This gear takes the motion from a small motor's brass pinion (10 teeth, module 0.5, profile shift +0.3, 15 mm away), turns at a fifth of its speed, up to 1,300 rpm, and drives the next gear in two kinds of greased gearbox in a floor robot. The next gear has module 0.5 and shift -0.3, with either 50 teeth at 15.5 mm or 60 teeth at 18 mm. It runs on a fixed 2 mm steel pin between two thrust faces 6.65 mm apart; from the first of them, the brass pinion covers at least 0 to 2.8 mm, and the next gear's teeth lie between 3.15 and 6.4 mm. It passes 0.05 N m at worst, and 400,000 are needed a year.

The ratio and the centre distances settle the teeth: 50 for the wheel and 12 for the pinion, both module 0.5. Twelve teeth would be undercut without a shift, so the pinion has +0.3. The wheel has -0.3 to match the brass pinion, which keeps the standard centres.

The worst tooth force is 0.05/0.003 = 17 N on the small end. Over 3 mm of face that is 17/(3 × 0.5 × 0.3) = 38 MPa, which acetal stands. It also runs well on steel with grease.

The wheel is 2.5 mm thick and the pinion 3.8 mm long, so 0.35 mm of end play remains. A recess thins the web to 1.6 mm and keeps the section even, for round teeth. The bore is 2.12 mm. One mould half forms both sets of teeth, which keeps them concentric.

CAD program (build123d, mm):

```python
"""First gear."""

import math
from build123d import *

DRAFT = 0.6
PRESSURE_ANGLE, ADDENDUM, THINNING = 20, 0.9, 0.1
FIRST_GEAR = ((0.5, 50, -0.3), (0.5, 12, 0.3))


def tan(angle):
    return math.tan(math.radians(angle))


def polar(r, angle, centre=(0, 0)):
    return centre[0] + r * math.cos(math.radians(angle)), centre[1] + r * math.sin(math.radians(angle))


def outline(points, r=0):
    """A closed sketch through points; an entry of four numbers is an arc through the first two to the last two."""
    edges, here = [], tuple(points[0])
    for step in [*points[1:], points[0]]:
        there = tuple(step[-2:])
        if math.dist(here, there) > 1e-6:
            edges.append(Edge.make_three_point_arc(here, step[:2], there) if len(step) == 4 else Edge.make_line(here, there))
        here = there
    face = Face(Wire(edges))
    face = face if face.normal_at().Z > 0 else Face(Wire(edges).mirror(Plane.XY))
    return face.fillet_2d(r, face.vertices()) if r else face


def prism(sketch, z0, z1, angle=0, plane=Plane.XY):
    """The sketch, true at z0, extruded to z1; it narrows on the way by the draft angle."""
    solid = Solid.extrude(Pos(0, 0, z0) * sketch, (0, 0, z1 - z0))
    if angle:
        sides = [face for face in solid.faces() if abs(face.normal_at().Z) < 0.01]
        solid = solid.draft(sides, Plane((0, 0, z0), z_dir=(0, 0, z1 - z0)), angle)
    return plane.location * solid


def pin(x, y, d, z0, z1, angle=DRAFT, plane=Plane.XY):
    """A round pin or hole, d across at z0, that narrows toward z1."""
    base, length = Plane((x, y, z0), x_dir=(1, 0, 0), z_dir=(0, 0, z1 - z0)), abs(z1 - z0)
    return plane.location * (Solid.make_cone(d / 2, d / 2 - length * tan(angle), length, base) if angle else Solid.make_cylinder(d / 2, length, base))


def holes(points, d, z0, z1, plane=Plane.XY):
    return [pin(x, y, d, z0, z1, 0, plane) for x, y in points]


def turned(profile, a0=0, a1=360, at=(0, 0)):
    """A profile of (radius, z), revolved about an upright axis."""
    return Pos(*at) * Rot(0, 0, a0) * Solid.revolve(Plane.XZ.location * outline(profile), a1 - a0, Axis.Z)


def solids_of(shapes):
    return [solid for shape in shapes for item in (shape if isinstance(shape, list) else [shape]) for solid in item.solids()]


def cut(*shapes):
    add(solids_of(shapes), mode=Mode.SUBTRACT)


def tooth_sketch(module, count, shift):
    """Involute teeth, one centred on x."""
    pitch, alpha = module * count / 2, math.radians(PRESSURE_ANGLE)
    base, tip, root = pitch * math.cos(alpha), pitch + module * (ADDENDUM + shift), pitch - module * (1.25 - shift)
    foot = max(base, root)

    def half(r):
        roll = math.acos(base / r)
        return math.degrees((math.pi / 2 + 2 * shift * math.tan(alpha) - THINNING) / count + math.tan(alpha) - alpha - math.tan(roll) + roll)

    points, mid = [], (foot + tip) / 2
    for k in range(count):
        a = 360 * k / count
        points += [polar(root, a - half(foot)), polar(foot, a - half(foot)), (*polar(mid, a - half(mid)), *polar(tip, a - half(tip))),
                   polar(tip, a + half(tip)), (*polar(mid, a + half(mid)), *polar(foot, a + half(foot))), polar(root, a + half(foot))]
    return outline(points)


gears = FIRST_GEAR
wheel_w = 2.5
pinion_w = 3.8
pin_d = 2

with BuildPart() as gear:
    add(prism(tooth_sketch(*gears[0]), 0, wheel_w))
    add(prism(tooth_sketch(*gears[1]), wheel_w, wheel_w + pinion_w))
    small, large = (module * count / 2 for module, count, _ in gears[::-1])
    cut(turned([(small + 1.4, wheel_w), (small + 1.6, 1.6), (large - 2.8, 1.6), (large - 2.6, wheel_w)]), holes([(0, 0)], pin_d + 0.12, 0, wheel_w + pinion_w))

result = gear.part
```
